A signal connector on a motor has two flat joints, one above the other: socket to metal cover, and hood to socket. One seal design is to serve both, so 40,000 are needed a year. Rating: IP65.

x runs rearward from the hood's front face, y from its centre line, in mm.

- The hood is 20 wide at the front and flares smoothly between x = 2.5 and 12 to 24.8. It ends at x = 19.7. Its wall is 1.5 thick, and a foot flange stands out 1.4 all round. The socket's rim reaches further out, and so does the cover's seat, except at the rear, where it ends at x = 20.
- Hard collars, 4 in diameter, hold each joint at 0.7: at (9.8, ±9) in both, and also at (15.5, ±8.7) in the lower one.
- In the upper joint a cable saddle, 4.9 wide, rises from x = 4.2 rearward. A rubber grommet stands on the seal from x = 1.5 to 3.9.
- In the lower joint a window must stay open from x = 11.4 to 17.8, 11.4 wide.

Both joints close to the same 0.7 mm, so a single frame of 1 mm closed-cell EPDM foam suits them, squeezed by 30%. It is die-cut from sheet.

The outside follows the hood's foot flange, 1.4 mm beyond the wall. The opening follows the wall's inner face, which makes the sealing strip 2.9 mm wide along the sides and rear. In the lower joint, only 1.8 mm of the rear strip bears on the cover. That opening also clears the lower joint's window and its two rear collars, so no second version is needed.

At the front the foam stays solid back to x = 4.05. The grommet needs that to stand on, and the edge stops 0.15 mm short of the saddle. Two round bays, with the same 0.15 mm of play, fit the collars at x = 9.8 and narrow the side strips there to 2.2 mm. In the upper joint, collars and saddle thus keep the soft frame in place while the hood is lowered.

The part in build123d (millimetres):

```python
"""Encoder gasket."""

from build123d import *

SEAT_Z = 28.9  # milled seat of the encoder socket
GASKET_T, GASKET_GAP = 1, 0.7  # closed-cell EPDM foam, free and squeezed
STOP_D, STOP_PLAY = 4, 0.15  # collars on the sockets carry the screws' force past the foam
LIP_T = 1
SKIRT = 1.4
HOOD_WALL = 1.5
HOOD_CORNER_R = 1.6
SADDLE_X = 4.2


class Signal:
    """Nine-way connector for the encoder."""
    X = 80
    LENGTH, HALF, NOSE_HALF, FLARE = 19.7, 12.4, 10, (2.5, 12)
    SOCKET_Z = SEAT_Z + GASKET_GAP + LIP_T
    SHOULDER, TOP, NOSE_TOP, NOSE_END = 10.9, 13.6, 12.9, 6
    ROOT_R = 0  # this hood's ribs and bosses stand too close for a radius
    SCREWS, POCKET_FLOORS = [(9.8, 9), (9.8, -9)], (4.2, 4.2)
    STOPS = (STOP_D, STOP_D)
    FOOT_SCREWS = [(15.5, 8.7), (15.5, -8.7)]
    WINDOW_X, WINDOW = 14.6, (6.4, 11.4)  # in the cover; it lets the harness plug through
    SADDLE_END, KEEPER, PLUG_SCREWS = 11.4, (WINDOW_X + 0.5, 4.9), []
    # Two rows in a trapezoid well, which is the key: 1 5 V, 2 0 V, 3 and 4 clock, 7 and 8 data, 9 shield
    PINS = [(13.6 if k % 2 else 15.6, 4 - k) for k in range(9)]
    NOSES = [[PINS[0], PINS[1], PINS[7], PINS[8], PINS[0]]]
    NOSE_R, SHROUD_T, FLOOR, SHROUD_TOP = 1.4, 0.9, 0, 2.9
    PIN_D, PIN_SEAT_T, PIN_FOOT, PIN_TOP = 0.6, 2.2, -3.6, 2.4
    SLEEVE_D, SLEEVE_RECESS, PLUG_FOOT, PLUG_TOP = 1.1, 0.4, 0, 4.4


def hood_plan(c, grow=0, narrow=0, rounded=True):
    """A hood from above: a nose that flares to the full width. grow moves all sides out, narrow only the flanks in."""
    front, rear, radius = -grow, c.LENGTH + grow, max(HOOD_CORNER_R + grow, 0.5)
    nose, half = c.NOSE_HALF + grow - narrow, c.HALF + grow - narrow
    with BuildSketch() as plan:
        with BuildLine():
            Polyline((c.FLARE[0], nose), (front, nose), (front, -nose), (c.FLARE[0], -nose))
            Polyline((c.FLARE[1], -half), (rear, -half), (rear, half), (c.FLARE[1], half))
            middle = sum(c.FLARE) / 2
            for side in (-1, 1):
                Bezier((c.FLARE[0], side * nose), (middle, side * nose), (middle, side * half), (c.FLARE[1], side * half))
        make_face()
        if rounded:
            ends = plan.vertices().group_by(Axis.X)
            fillet(ends[0] + ends[-1], radius)
    return plan.sketch


def hood_stops(c, grow=0):
    with BuildSketch() as stops:
        for place, d in zip(c.SCREWS, c.STOPS):
            with Locations(place):
                Circle(d / 2 + grow)
    return stops.sketch


c = Signal

with BuildSketch() as window:
    add(hood_plan(c, -HOOD_WALL))
    with Locations((SADDLE_X - STOP_PLAY, 0)):
        Rectangle(c.LENGTH, 2 * c.HALF, align=(Align.MIN, Align.CENTER), mode=Mode.INTERSECT)
    add(hood_stops(c, STOP_PLAY))
with BuildPart() as gasket:
    with BuildSketch():
        add(hood_plan(c, SKIRT))
        add(window.sketch, mode=Mode.SUBTRACT)
    extrude(amount=GASKET_T)

result = gasket.part
```
